Outboard side plate of a chain hoist's wheel frame, 60 a year, dry indoor use.

Origin at the wheel shaft; x forward, z up, in mm.
- Bearing 47 x 12, free to float endwise; load up to 3.3 kN downward.
- Hung by two M8 bolts at (-21.5, 65) and (47.5, 65).
- M6 bolts through the stack at (±42, 43), (0, -44), (0, -58), (50.5, -78), (50.5, -132) and (-53.5, -76).
- Two 8 mm dowels, tight in the opposite plate, at (50, -32) and (-12, -78), align this one.
- A lubricating stick, 25 x 10, is changed through this plate; its pocket is 26 wide and the stick's middle is at (0, 42).
- The case's floor is at -153, its roof at 77. The floor is screwed on from below at x 23.5 and 41.5.
- Chain containers fill the space below -89 behind x = 0. Electrical units begin at x = 65.

The load is small for a plate: even beside the bearing, the narrowest place on the load's way up to the two M8 bolts, 77 mm of width is left, and 3,300 N over 77 x 15 mm is under 3 MPa. Thickness comes from the bearing. 15 mm seats its full 12 mm width with some over for float, and takes an M5 thread in the lower edge for the floor screws.

I laser-cut the outline from S235 and zinc it. It is 124 mm wide from the roof down to -88, then a 47 mm leg at the front goes on to the floor, past the containers.

Position matters more than strength. The bearing seat is bored to H7, so that the bearing can float, and bolt and dowel holes are drilled in the same set-up, so shaft and dowels agree. The dowel holes are reamed to 8.02 mm to slide on. That one set-up comes after zincing: an 8 µm coat put on later would take 0.016 mm off each bore, most of the dowels' 0.02 mm of play. The window is 26 x 16 mm, as wide as the stick's pocket.

The part in build123d (millimetres):

```python
"""Near frame, drawn flat about the wheel shaft: x forward, y up (the brief's z), and z outward from the inner face."""

from collections import namedtuple
from build123d import *

Y = (0, 1, 0)
NZ = (0, 0, -1)
CUT = Mode.SUBTRACT
SIDES = (-1, 1)
TAP_DRILL = {3: 2.5, 4: 3.3, 5: 4.2, 6: 5, 8: 6.8, 10: 8.5, 12: 10.2}
CLEAR = {3: 3.4, 4: 4.5, 5: 5.5, 6: 6.6, 8: 9, 10: 11, 12: 13.5, 18: 20}
CHAIN_X = 398
HOIST_Z = 1890
HOIST_H = 238
SHEET = 2
PAN_HALF = HOIST_H / 2 - SHEET
FLOOR, ROOF = HOIST_Z - PAN_HALF + SHEET, HOIST_Z + PAN_HALF - SHEET
WHEEL_R = 30.5  # to the line of the fall
WHEEL_X, WHEEL_Z = CHAIN_X - WHEEL_R, 1928
NEAR_T = 15
FRAME_BACK, FRAME_FRONT, FRAME_LEG, FRAME_CHIN, FRAME_R = 305, 429, 382, 1840, 8
BEARING_D = 47
FRAME_BOLTS = [(346, 1993), (415, 1993)]
DOWEL_D = 8
DOWEL_FIT = 0.02
DOWELS = [(50, -32), (-12, -78)]
SHROUD_BOLTS = [(WHEEL_X + s * 42, 1971) for s in SIDES]
STICK_W = 25
STICK_PLAY = 0.5
STICK_POCKET_W = STICK_W + 2 * STICK_PLAY
WINDOW_H, WINDOW_Z, WINDOW_R = 16, 42, 2  # its end stands in a plugged window of the near frame, as wide as the pocket
STRIPPER_BOLTS = [(WHEEL_X, WHEEL_Z - z) for z in (44, 58)]
GUIDE_BOLTS = [(418, 1796), (418, 1850)]
FOOT_SCREWS = (391, 409)
BUCKET_BOLT = (314, 1852)
Bore = namedtuple("Bore", "at along d depth tap sink ream blind pitch", defaults=(0, 0, False, False, 0))


def outline(*points):
    """A polygon as a face; a third number rounds that corner."""
    flat = [p[:2] for p in points]
    clockwise = sum((b[0] - a[0]) * (b[1] + a[1]) for a, b in zip(flat, flat[1:] + flat[:1])) > 0
    face = Face(Wire.make_polygon(flat[::-1] if clockwise else flat))
    for x, y, r in (p for p in points if len(p) == 3):
        face = face.fillet_2d(r, [face.vertices().sort_by_distance((x, y, 0))[0]])
    return face


def through(points, t, d, tap=False, **more):
    """Bores down through a plate of thickness t."""
    return [Bore((x, y, t), NZ, d, t, t * tap, **more) for x, y in points]


def drill(bores):
    """Drilled holes; a thread is drawn at its major diameter, and a blind hole ends in the drill's point."""
    tools = []
    for b in bores:
        r, core = b.d / 2, TAP_DRILL.get(b.d, b.d) / 2
        mouth = [(b.sink / 2, 0), (r, b.sink / 2 - r)] if b.sink else [(r, 0)]
        floor = [(r, b.tap), (core, b.tap), (core, b.depth), (0, b.depth + 0.6 * core)] if 0 < b.tap < b.depth else [(r, b.depth), (0, b.depth + 0.6 * r * b.blind)]
        tools.append(Plane(b.at, z_dir=b.along) * Solid.revolve(Plane.XZ * outline((0, 0), *mouth, *floor), 360, Axis.Z))
    add(tools, mode=CUT)


def from_shaft(points):
    return [(x - WHEEL_X, z - WHEEL_Z) for x, z in points]


SPACER_BOLTS = [*SHROUD_BOLTS, *GUIDE_BOLTS, *STRIPPER_BOLTS, BUCKET_BOLT]


def frame_blank():
    """About the chain wheels' shaft."""
    points = from_shaft([(FRAME_BACK, FRAME_CHIN), (FRAME_LEG, FRAME_CHIN), (FRAME_LEG, FLOOR), (FRAME_FRONT, FLOOR), (FRAME_FRONT, ROOF), (FRAME_BACK, ROOF)])
    with BuildSketch() as s:
        add(outline(*[(*p, r) for p, r in zip(points, (FRAME_R, 2, 2, 2, 4, FRAME_R))]))
    return s.sketch


def foot_bores(t):
    return [Bore((x - WHEEL_X, FLOOR - WHEEL_Z, t / 2), Y, 5, 13, 10) for x in FOOT_SCREWS]


NEAR_BORES = [
    *through(from_shaft(FRAME_BOLTS), NEAR_T, 8.5), *through(from_shaft(SPACER_BOLTS), NEAR_T, CLEAR[6]),
    *through(DOWELS, NEAR_T, DOWEL_D + DOWEL_FIT, ream=True),
]


def near_frame_blank():
    with BuildSketch() as s:
        add(frame_blank())
        with Locations((0, WINDOW_Z)):
            RectangleRounded(STICK_POCKET_W, WINDOW_H, WINDOW_R, mode=CUT)
    return s.sketch


with BuildPart() as p:
    extrude(near_frame_blank(), NEAR_T)
    drill(through([(0, 0)], NEAR_T, BEARING_D, sink=BEARING_D + 1) + NEAR_BORES + foot_bores(NEAR_T))

result = p.part
```
